Near the front of a benchtop robot's base, a bar ties the two side rails together and supports two table lanes and a hatch, all of which lie on its top face. Count x from the bar's middle. The rails' inner walls stand at ±280, and their 10 mm flanges are held by M5 screws at ±259 and located by 4 mm dowels at ±268. The lanes, centred at ±156, are held by M4 screws 52 to either side of their middles, each with a 4 mm dowel, at x −240 and 72. The hatch takes M4 screws at ±45. These dowels set the lanes square to the bridge. Each loaded lane presses with up to 170 N at its middle, and sag there tilts the work. 200 a year.

Sag decides the material. On supports 518 apart, two loads of 170 N, each 103 mm from its end, bend a 20 mm square steel bar by about 0.2 mm at the middle, before counting any stiffness of the joints or decks. Aluminium of the same size would give 0.6 mm. The stress is only 170 x 103 / 1,333 = 13 MPa.

Bright S235 bar is straight and flat enough to be used as sold, so it is only sawn to 559, drilled, reamed and tapped in a jig, then zinc plated. The length leaves 0.5 mm at each wall, so the dowels set the width and not the sawn ends.

All holes enter from the top. The dowel holes are 3.98 wide and 7 deep, for a press fit that keeps the pins in the bar when a lane is lifted off. Screw threads are blind: M5 12 deep, M4 8 deep.

The model, in CadQuery:

```python
"""Cross bar."""

import cadquery as cq

BAR = 20
BAR_L = 559
BAR_SCREW_X = 259
BAR_DOWEL_X = 268
LANE_X = 156
MIDDLE_SCREW = 45
LANE_SCREW, LANE_DOWELS = 52, (84, -84)  # from a lane's middle; this bar takes the second dowel place and the base's rear bar the first, so that each lane's two dowels stand on a diagonal and brace the frame square
PITCH = {3: 0.5, 4: 0.7, 5: 0.8, 6: 1, 8: 1.25}
DOWEL_DEPTH = 7
BOTH = (-1, 1)


def pair(spacing, middle=0):
    return middle - spacing / 2, middle + spacing / 2


def drill(body, xs, d, depth):
    return body.pushPoints([(x, 0) for x in xs]).hole(d, depth)


def tap(body, xs, m, depth):
    body = drill(body, xs, m, depth)
    return drill(body, xs, round(m - PITCH[m], 1), depth + 3 * PITCH[m])


DECK_SCREW_XS = [s * x for s in BOTH for x in pair(2 * LANE_SCREW, LANE_X)]


def frame_bar():
    body = cq.Workplane("XY").rect(BAR_L, BAR).extrude(-BAR)
    body = tap(body, DECK_SCREW_XS, 4, 8)
    return tap(body, pair(2 * BAR_SCREW_X), 5, 12)


def datum_bar(lane_dowel):
    """Side rails and lanes are dowelled to it."""
    body = tap(frame_bar(), pair(2 * MIDDLE_SCREW), 4, 8)
    return drill(body, (*pair(2 * BAR_DOWEL_X), *pair(2 * LANE_X, lane_dowel)), 3.98, DOWEL_DEPTH)


result = datum_bar(LANE_DOWELS[1])
```
